- Closes the gap between a robot's chassis and its floating wiping plate, so that a fan can hold 5 kPa of suction inside.
- Heights are from the glass; insets are measured inward from the chamber's outline, 204 x 118 mm with 20 mm corners.
- Chassis: a groove about 1.5 mm wide along the outline, from z = 16.5 up to 19. The chassis face toward the glass is at z = 13.5.
- Plate: a groove 1.5 mm wide, from inset 8.15 to 9.65, between z = 10 and 12. A ridge on the plate at inset 0.6 to 1.8 can push something upward during assembly.
- The plate moves 1.5 mm up and 2 mm down from there, all the time, and must feel almost no resistance.
- Surroundings: damp air, dust, detergent.
- Quantity: 20,000 a year.

A sliding lip would rub and hold the plate back, so I choose a rolling diaphragm: two thick bands joined by a thin arch. Silicone stays soft and stands damp and detergent. It is compression moulded in one piece.

Both bands are 1.8 mm thick for grooves of 1.5 mm, and the squeeze seals and holds them without glue. The outer band is 5.5 mm high. Its lower end is level with the chassis face, where the plate's ridge can push it home.

The arch is 0.5 mm thick with an outer radius of 3 mm. Its middle line is 8.6 mm long and spans 5.5 mm. At the lowest position the ends are only 5.9 mm apart, so it rolls and never pulls tight. It bulges toward the suction side, and air pressure keeps it in shape. The wall stress is only 0.005 x 2.75 / 0.5 = 0.03 MPa.

The part in CadQuery (millimetres):

```python
"""Collar seal. A diaphragm: one band sits in the chassis' groove, the other in the wiping plate's, and the arch rolls as the plate floats."""

import cadquery as cq

WALL = 3
PLATE_Z = 7
CHASSIS_Z = 13.5
CHAMBER, CHAMBER_R, CHAMBER_Z = (204, 118), 20, 19
COLLAR_T = 1.8
ROLL_AT, ROLL_R, ROLL_T, ROLL_Z = 5.5, 3, 0.5, 14.3  # the thin arch between the two bands
INNER_BAND_AT = ROLL_AT + ROLL_R - ROLL_T

half, bend = CHAMBER[1] / 2, CHAMBER[0] / 2

path = (
    cq.Workplane("XY")
    .moveTo(0, -half)
    .lineTo(bend - CHAMBER_R, -half)
    .tangentArcPoint((CHAMBER_R, CHAMBER_R))
    .lineTo(bend, half - CHAMBER_R)
    .tangentArcPoint((-CHAMBER_R, CHAMBER_R))
    .lineTo(-bend + CHAMBER_R, half)
    .tangentArcPoint((-CHAMBER_R, -CHAMBER_R))
    .lineTo(-bend, -half + CHAMBER_R)
    .tangentArcPoint((CHAMBER_R, -CHAMBER_R))
    .close()
)

collar = (
    cq.Workplane("YZ", origin=(0, -half, 0))
    .moveTo(0, CHASSIS_Z)
    .lineTo(ROLL_AT - ROLL_R + ROLL_T, CHASSIS_Z)
    .lineTo(ROLL_AT - ROLL_R + ROLL_T, ROLL_Z)
    .threePointArc((ROLL_AT, ROLL_Z + ROLL_R - ROLL_T), (INNER_BAND_AT, ROLL_Z))
    .lineTo(INNER_BAND_AT, PLATE_Z + WALL)
    .lineTo(INNER_BAND_AT + COLLAR_T, PLATE_Z + WALL)
    .lineTo(INNER_BAND_AT + COLLAR_T, ROLL_Z)
    .lineTo(ROLL_AT + ROLL_R, ROLL_Z)
    .threePointArc((ROLL_AT, ROLL_Z + ROLL_R), (ROLL_AT - ROLL_R, ROLL_Z))
    .lineTo(COLLAR_T, ROLL_Z)
    .lineTo(COLLAR_T, CHAMBER_Z)
    .lineTo(0, CHAMBER_Z)
    .close()
    .sweep(path)
)

result = collar
```
